- A sheet-steel hood on the lamp door of a wafer stepper is open below, and its bare lower edge hangs 159 above the floor, at shin height. This part guards people from that edge on the front and both sides.
- Datum: the hood's left face, the door's face, and the hood's lower edge.
- The hood is 388 wide and stands 300 out from the door. Its front corners are nearly square.
- 400 m³/h of cooling air enters through its mouth, which must stay free.
- The fan's plug fills the space from -14 to 52 across, up to 80 out and from 33 to 3 below the edge.
- The door must open to 90°. There, a painted steel post stands 18.5 in front of the hood, near its left end. The part is also the door's soft stop against it.
- Clean room air, with a little stray ultraviolet light. 40 pieces a year.

Shins and a painted post both meet this edge, so it gets a soft bumper. EPDM withstands ultraviolet light and ozone. A mould wouldn't pay at 40 a year, so the guard is cut by water jet in one piece from 20 mm sheet, as a U that is glued round the hood. A laser would char rubber this thick and leave soot on it.

The strip is 10 wide. With the door at 90° that leaves 8.5 to the post, so the door opens fully and then stops on rubber. A strip wider than 18.5 would stop it too early.

Of the 20 in height, 10 lie against the hood as the glued face, and 10 hang below the steel, so that a leg touches rubber first. The whole guard lies outside the hood's faces and takes nothing from the air's mouth.

The arms end 95 from the door, 15 clear of the fan's plug, which the left one would otherwise hit. The outer corners have a radius of 10, which keeps the rubber equally thick round the hood's corners.

The model, in CadQuery:

```python
"""Hood edge guard.

The hood's left face lies at x = 164, the door's face at y = 0 and the hood's lower edge at z = 159, above the floor at z = 0.
The hood stands out from the door towards -y.
"""

import cadquery as cq

HOOD_DEPTH = 300
HOOD = [(164, 159), (164, 335), (299, 436), (299, 762), (552, 762), (552, 159)]


def make_hood_edge_guard():
    (x0, z0), x2 = HOOD[0], HOOD[-1][0]
    return (
        cq.Workplane("XY", origin=(0, 0, z0 - 10))
        .moveTo(x0, -95)
        .lineTo(x0 - 10, -95)
        .lineTo(x0 - 10, -HOOD_DEPTH)
        .radiusArc((x0, -HOOD_DEPTH - 10), -10)
        .lineTo(x2, -HOOD_DEPTH - 10)
        .radiusArc((x2 + 10, -HOOD_DEPTH), -10)
        .lineTo(x2 + 10, -95)
        .lineTo(x2, -95)
        .lineTo(x2, -HOOD_DEPTH)
        .lineTo(x0, -HOOD_DEPTH)
        .close()
        .extrude(20)
    )


result = make_hood_edge_guard()
```
